We need the elbow housing of a 13 kg robot arm, 1,000 a year. It swings between cheeks 144 mm apart and carries the forearm's roll drive. Datum: elbow axis at mid-width, x forward, y left, z up.

- Elbow reducer: face y = 67, pilot 100, twelve M6 of class 12.9 on 86 in four groups of three, 20° apart, and a 5 mm dowel at x = 35.9, z = -23.7; 610 N m peak.
- Its motor: face y = 52, pilot 70, four M6 on 90, about 101 across corners, fitted from the right.
- Support bearing 90 × 115 × 13: outer face y = -69. It must stay tight 40 K above room temperature.
- Roll reducer: axis z = 65, flange seat x = 248, flange 115, body 96, twelve M4 on 105.
- Roll motor: 60 square, 108 long, behind x = 192, centred at z = 11.7. Its sliding plate takes four M4 at y = ±38, z = 55 and 65, driven from behind.
- Forearm: starts at x = 267, with 400 N at x = 787.
- Zeroing pins of 6 mm: through the left cheek at x = 108.7, z = -1.1, and through the forearm's lug at y = 0, z = -18.
- Harness clip: on a pillar inside the left wall, held by an M5 from outside at x = 78, z = 80.
- A flat lid may close the top.

The housing is a closed box with large bores on two axes, so I sand cast it in A356 round one core. The body is 126 mm wide with 7 mm walls. Its hubs stand out to ±69, which leaves 3 mm to each cheek.

Between motor and reducer the wall is 15 mm thick, enough for steel inserts 12 mm long. The M6 can then have full torque, and friction carries 12 × 16 kN × 0.15 × 43 mm = 1,240 N m, twice the peak. The bearing's seat is bored to 114.925 to 114.94. In 40 K the aluminium grows 115 × 40 × 9.5 × 10⁻⁶ = 0.044 mm away from the steel, and a standard ring may be 0.015 under size, so in a seat of 114.95 the smallest has 0.035 of grip and comes loose at 32 K. The tighter seat leaves every ring at least 0.045, and at most 0.075, for which the bearing has C4 play. Both elbow bores are finished in one set-up.

The roll motor reaches down to z = -18, into the wall of the body's slim underside, so a round belly of 80 mm makes room for it. The motor enters through a 173 × 92 opening in the top. Two M20 holes in the rear wall lie in line with its plate screws and let a driver through.

CAD program (CadQuery, mm):

```python
"""Elbow housing. J3 is the elbow axis and J4 the forearm's roll axis; far is left and near is right."""

from math import acos, atan2, cos, hypot, pi, radians, sin, tan
import cadquery as cq

ELBOW_OFFSET = 65  # J3 to the line of J4
FRONT = (1, 0, 0)
REAR = (-1, 0, 0)
FAR = (0, 1, 0)
NEAR = (0, -1, 0)
UP = (0, 0, 1)
DRAFT = 1.2  # sand castings, from the parting at y = 0
STOCK = 2.5  # on cast faces that are machined
PRINT = 35  # length of a core print
EDGE = 8  # radius on the long edges of the links
SLIP = 0.02  # a pilot is this much under its H7 bore
WARM_GRIP = 0.0006  # of its diameter, a large outer ring is tight in aluminium, which holds even the smallest ring to 40 K above the room, in a seat of 114.925 to 114.94; C4 play allows for it
PITCH = {4: 0.7}
CLEARANCE = {5: 5.5}
INSERT = {6: (9, 1, 12, 8.5)}
SLOT_ROOM = 1  # a dowel's slot is this much longer than wide
ORIGIN_PIN = 6  # passed through two links, it sets the zero of their axis


def facing(at, way):
    """A place whose z points along way; its x is the link's x, or its y where way runs along x."""
    return cq.Plane(origin=at, xDir=FAR if abs(way[0]) > 0.5 else FRONT, normal=way)


def polar(r, angle):
    return r * cos(radians(angle)), r * sin(radians(angle))


def ring(pcd, count, start=0):
    return [polar(pcd / 2, start + 360 * k / count) for k in range(count)]


def grouped(pcd, spread, start=0, groups=4):
    """Groups of three, between the crankshafts of a cycloidal reducer."""
    return [polar(pcd / 2, start + 360 * k / groups + spread * j) for k in range(groups) for j in (-1, 0, 1)]


def swung(at, angle):
    """A point of a fork, from its axis, as the link between its cheeks sees it at that angle."""
    (x, y, z), (c, s) = at, polar(1, angle)
    return round(x * c - z * s, 3), y, round(x * s + z * c, 3)


def grid(us, vs):
    return [(u, v) for u in us for v in vs]


def oblong(u0, u1, v0, v1, r):
    return ((u1 - r, v0 + r, r), (u1 - r, v1 - r, r), (u0 + r, v1 - r, r), (u0 + r, v0 + r, r))


def contour(circles, grow=0):
    """The arcs (start, middle, end, radius) of the line that runs anticlockwise round circles (u, v, r); r < 0 is a hollow."""
    normals = []
    for (u0, v0, r0), (u1, v1, r1) in zip(circles, circles[1:] + circles[:1]):
        normals.append(atan2(v1 - v0, u1 - u0) - acos((r0 - r1) / hypot(u1 - u0, v1 - v0)))
    arcs = []
    for k, (u, v, r) in enumerate(circles):
        first = normals[k - 1]
        sweep = (normals[k] - first) % (2 * pi) - (2 * pi if r < 0 else 0)
        if r >= 0 and r + grow <= 0:  # a sharp corner
            reach = (r + grow) / cos(sweep / 2)
            tip = (u + reach * cos(first + sweep / 2), v + reach * sin(first + sweep / 2))
            arcs.append((tip, tip, tip, 0))
        else:
            arcs.append((*[(u + (r + grow) * cos(first + sweep * f), v + (r + grow) * sin(first + sweep * f)) for f in (0, 0.5, 1)], r + grow))
    return arcs


def outline(workplane, circles, grow=0):
    arcs = contour(circles, grow)
    sketch = workplane.moveTo(*arcs[-1][2])
    for start, middle, end, r in arcs:
        sketch = sketch.lineTo(*start)
        if r:
            sketch = sketch.threePointArc(middle, end)
    return sketch.close()


def side_wall(circles, y0, y1, grow=0):
    """A side view (x, z) drawn from y0 to y1, narrowing that way."""
    end_grow = grow - abs(y1 - y0) * tan(radians(DRAFT))
    start = outline(cq.Workplane("XZ", origin=(0, y0, 0)), circles, grow).val()
    end = outline(cq.Workplane("XZ", origin=(0, y1, 0)), circles, end_grow).val()
    return cq.Workplane(obj=cq.Solid.makeLoft([start, end], True))


def drawn(circles, half, edge=0, grow=0):
    """A side view (x, z) drawn both ways from the parting, with draft and rounded edges."""
    body = side_wall(circles, 0, half, grow).union(side_wall(circles, 0, -half, grow))
    if edge:
        body = body.faces("<Y or >Y").edges().fillet(edge)
    return body


def rod(at, way, d, length, end_d):
    """A cone that stands on at."""
    return cq.Solid.makeCone(d / 2, end_d / 2, length, cq.Vector(*at), cq.Vector(*way))


def holes(at, way, points, d, depth, over=0.5):
    """Like holes: depth below their mouths, and cleared for over above them."""
    return cq.Workplane(facing(at, way)).workplane(offset=-depth).pushPoints(points).circle(d / 2).extrude(depth + over)


def bore(at, way, d, depth, over=0.5, lead=0):
    """A round seat: depth below its mouth with a lead-in, and cleared for over above it."""
    tool = holes(at, way, [(0, 0)], d, depth, over)
    if lead:
        foot = tuple(p - (lead + 0.2) * w for p, w in zip(at, way))
        tool = tool.union(rod(foot, way, d - 0.4, lead + 0.2, d + 2 * lead))
    return tool


def dowel_slot(at, way, point, d, depth, angle):
    """It holds a dowel across and leaves it room along angle, toward the pilot or dowel that locates the piece"""
    return (
        cq.Workplane(facing(at, way))
        .workplane(offset=-depth)
        .pushPoints([point])
        .slot2D(SLOT_ROOM + d + SLIP, d + SLIP, angle)
        .extrude(depth + 0.5)
    )


# AC servo motor of the elbow
MOTOR_PILOT = 70
MOTOR_PCD = 90
MOTOR_SCREW = 6

HUB_FACE = 69
CARRIER_FACE = 67
CARRIER_PIN_ANGLE = 33.5  # between a carrier's screw and a motor's
NARROW_CLIP = 15
CLIP_SCREW = 5

# The elbow joint: the carrier and the motor on the hub, a sleeve and bearing on the near side
J3_BOSS = 136  # diameter of the hub's faces
J3_WALL = 52  # y of the motor's face
J3_CARRIER = 100
J3_CARRIER_PCD = 86
J3_CARRIER_SCREW = 6
J3_OPENING = 107  # the motor passes through it
J3_BEARING = (90, 115, 13)
J3_DOWEL = (5, 16)  # diameter, length; half of it is pressed in
PULLER_NOTCH = 14

# Closed wrist reducer of J4; cycloidal, for the forearm's tilting moment
J4_FLANGE = 115
J4_PCD = 105
J4_SCREWS = 12
J4_BODY = 96
WAVE_SCREW = 4
PLATE = 4  # motor plates and harness plates


def clip_reach(d):
    """From the middle of a clip's bundle to its screw."""
    return d / 2 + 7.5


J3_ORIGIN, J3_ORIGIN_ANGLE = (45, 0, -99), 155  # from its axis
ELBOW_SIDE = ((0, 0, 74), (112, -62, -40), (200, 8, 30), (250, -30, -30), (290, 12, 12), (290, 118, 12), (14, 52, 78))
LINK_HALF = 63
ELBOW_WALL = 7
ELBOW_FRONT = 266
BELLY, BELLY_Z, BELLY_FROM, BELLY_TO = 80, -8, 30, 195
LUG_HALF = 14
LUG_BOTTOM = -29
LUG_FROM = 232
J4_ORIGIN, ZERO_PAD = -18, oblong(255, 263, 57, 79, 1)  # height of the hole in the lugs; a pad for the zero mark
ELBOW_TOP = 127
ELBOW_WINDOW = oblong(52, 226, -46, 46, 10)
ELBOW_LID_BOLTS = grid((16, 112, 224), (-52, 52))
J4_SEAT, BULKHEAD, J4_MOTOR_FACE = 248, 232, 192
J4_PLATE_BOLTS = grid((-38, 38), (-10, 0))
J4_LUGS, J4_LUG_GAP = (J4_MOTOR_FACE + PLATE, 209), 30  # from and to in x; the plate is drawn against their backs
ACCESS_AT, ACCESS_HOLES, ACCESS_THREAD = (-62, 0, ELBOW_OFFSET - 5), [(-38, 0), (38, 0)], 20  # a driver reaches the plate's screws through them
ELBOW_PILLAR, ELBOW_ORIGIN = (78, LINK_HALF, ELBOW_OFFSET + clip_reach(NARROW_CLIP)), swung(J3_ORIGIN, J3_ORIGIN_ANGLE - 90)


def hub_cuts(body):
    """The carrier's pilot and the motor's seat in the far wall of a hub, the bearing's seat in the near one."""
    face, thick = (0, CARRIER_FACE, 0), CARRIER_FACE - J3_WALL
    bearing_seat = round(J3_BEARING[1] * (1 - WARM_GRIP), 2)
    bearing_floor = J3_BEARING[2] - HUB_FACE
    carrier_pin = polar(J3_CARRIER_PCD / 2, CARRIER_PIN_ANGLE)
    body = (
        body
        # far hub face, carrier and motor pilot
        .cut(bore((0, HUB_FACE, 0), FAR, J3_BOSS + 6, 0, STOCK + 1))
        .cut(bore((0, HUB_FACE, 0), FAR, J3_CARRIER, HUB_FACE - CARRIER_FACE, lead=0.5))
        .cut(bore(face, FAR, MOTOR_PILOT, thick + 1))
        # carrier screws, motor screws and carrier dowel
        .cut(holes(face, FAR, grouped(J3_CARRIER_PCD, 20), INSERT[J3_CARRIER_SCREW][3], thick + 0.5))
        .cut(holes(face, FAR, ring(MOTOR_PCD, 4, 45), MOTOR_SCREW, thick + 0.5))
        .cut(dowel_slot(face, FAR, carrier_pin, J3_DOWEL[0], J3_DOWEL[1] / 2 + 1, CARRIER_PIN_ANGLE))
        # near hub face, bearing and opening
        .cut(bore((0, -HUB_FACE, 0), NEAR, J3_BOSS + 6, 0, STOCK + 1))
        .cut(bore((0, -HUB_FACE, 0), NEAR, bearing_seat, J3_BEARING[2], lead=0.8))
        .cut(bore((0, bearing_floor, 0), NEAR, J3_OPENING, 9))
        # motor seat and lead-in
        .cut(bore((0, J3_WALL, 0), NEAR, J3_OPENING - 1, 0, STOCK + 1))
        .cut(bore((0, J3_WALL, 0), NEAR, MOTOR_PILOT, 1.5, lead=1))
    )
    # puller notches
    notch = (J3_BEARING[1] - PULLER_NOTCH - 1) / 2
    return body.cut(holes((0, bearing_floor, 0), NEAR, [(notch, 0), (-notch, 0)], PULLER_NOTCH, 9))


def belly(grow=0):
    r, back = BELLY / 2 + grow, BELLY_FROM - BELLY_TO
    return (
        cq.Workplane("XZ", origin=(BELLY_TO, 0, BELLY_Z))
        .moveTo(r, 0)
        .threePointArc(polar(r, 45), (0, r))
        .lineTo(back, r)
        .lineTo(back, 0)
        .close()
        .revolve(360, (0, 0), (1, 0))
    )


def elbow_outside():
    body = (
        drawn(ELBOW_SIDE, LINK_HALF, EDGE)
        .union(belly())
        .union(drawn(oblong(LUG_FROM, 300, LUG_BOTTOM, 20, 12), LUG_HALF, 10))
        .intersect(cq.Workplane("YZ", origin=(-100, 0, 0)).rect(160, 300).extrude(ELBOW_FRONT + 100))
        .union(side_wall(ZERO_PAD, 1 - LINK_HALF, -LINK_HALF - 1))
    )
    for way in (FAR, NEAR):
        body = body.union(rod((0, way[1] * 50, 0), way, J3_BOSS, HUB_FACE + STOCK - 50, J3_BOSS - 1))
    return body


def hub_core(core):
    """Leaves the walls of a hub standing in the core."""
    near_wall = HUB_FACE - J3_BEARING[2] - 7
    pad = max(J3_OPENING - 2, J3_CARRIER_PCD + 2 * INSERT[J3_CARRIER_SCREW][0])  # it seats the motor and surrounds the inserts
    return (
        core
        .cut(rod((0, J3_WALL - STOCK, 0), FAR, pad, 20, pad + 12))
        .cut(rod((0, -near_wall, 0), NEAR, J3_BOSS - 2, 20, J3_BOSS + 4))
    )


def elbow_core():
    room = outline(cq.Workplane("XZ", origin=(0, 80, 0)), oblong(-100, BULKHEAD, -100, ELBOW_TOP - 10, 4)).extrude(160)
    core = drawn(ELBOW_SIDE, LINK_HALF - ELBOW_WALL, 3, -ELBOW_WALL).union(belly(-6)).intersect(room)
    core = hub_core(core)
    for side in (1, -1):  # lugs for the J4 motor plate, with pads to be faced
        lug = cq.Workplane(origin=(J4_LUGS[0] + 1.5, side * (J4_LUG_GAP + 15), ACCESS_AT[2])).box(
            J4_LUGS[1] - J4_LUGS[0] - 1.5, 30, 30, centered=(False, True, True)
        )
        pad = cq.Workplane(origin=(J4_LUGS[0], side * (J4_LUG_GAP + 7), ACCESS_AT[2])).box(2 * STOCK, 14, 22)
        core = core.cut(lug).cut(pad)
    for y, _ in ACCESS_HOLES:
        core = core.cut(rod((ACCESS_AT[0] - 4, y, ACCESS_AT[2]), FRONT, 32, 14, 30))
    core = core.cut(rod((ELBOW_ORIGIN[0], LINK_HALF, ELBOW_ORIGIN[2]), NEAR, 12, 15, 11))
    # top opening
    window = (
        outline(cq.Workplane("XY", origin=(0, 0, ELBOW_TOP - 14)), ELBOW_WINDOW)
        .extrude(PRINT + 14)
        .intersect(drawn(oblong(ELBOW_WINDOW[2][0] - 9.5, ELBOW_WINDOW[0][0] + 9.5, 100, ELBOW_TOP + PRINT - 2, 0), 60))
    )
    return core.union(window)


elbow = hub_cuts(elbow_outside().cut(elbow_core()))

# pillar screw
elbow = elbow.cut(holes(ELBOW_PILLAR, FAR, [(0, 0)], CLEARANCE[CLIP_SCREW], ELBOW_WALL + 0.5))

# flange room, J4 reducer and its screws
j4_seat = (J4_SEAT, 0, ELBOW_OFFSET)
j4_bolts = ring(J4_PCD, J4_SCREWS, 180 / J4_SCREWS)
elbow = (
    elbow
    .cut(bore((ELBOW_FRONT, 0, ELBOW_OFFSET), FRONT, J4_FLANGE + 1, ELBOW_FRONT - J4_SEAT, lead=0.5))
    .cut(bore(j4_seat, FRONT, J4_BODY, J4_SEAT - BULKHEAD + 1, lead=0.5))
    .cut(holes(j4_seat, FRONT, j4_bolts, WAVE_SCREW, 9))
    .cut(holes(j4_seat, FRONT, j4_bolts, WAVE_SCREW - PITCH[WAVE_SCREW], 9 + 2 * PITCH[WAVE_SCREW]))
)

# plate seat and screws
elbow = (
    elbow
    .cut(bore((J4_LUGS[0], 0, ELBOW_OFFSET), REAR, J4_BODY - 1, 0, STOCK + 1.5))
    .cut(holes((J4_LUGS[1], 0, ELBOW_OFFSET), FRONT, J4_PLATE_BOLTS, 4, J4_LUGS[1] - J4_LUGS[0] + 0.5))
)

# access holes
elbow = (
    elbow
    .cut(holes(ACCESS_AT, REAR, ACCESS_HOLES, ACCESS_THREAD, 10.5))
    .cut(holes(ACCESS_AT, REAR, ACCESS_HOLES, 25, 0, 6))
)

# J3 origin and J4 origin
for at, way, depth in (
    ((ELBOW_ORIGIN[0], LINK_HALF, ELBOW_ORIGIN[2]), FAR, 8),
    ((ELBOW_FRONT, 0, J4_ORIGIN), FRONT, 10),
):
    elbow = (
        elbow
        .cut(holes(at, way, [(0, 0)], ORIGIN_PIN, depth))
        .cut(holes(at, way, [(0, 0)], ORIGIN_PIN - 0.2, depth + 1.5))
    )

# top and lid screws
elbow = (
    elbow
    .cut(cq.Workplane(origin=(-40, 0, ELBOW_TOP)).box(281, 180, STOCK + 2, centered=(False, True, False)))
    .cut(holes((0, 0, ELBOW_TOP), UP, ELBOW_LID_BOLTS, 4, 10.5))
)

result = elbow
```
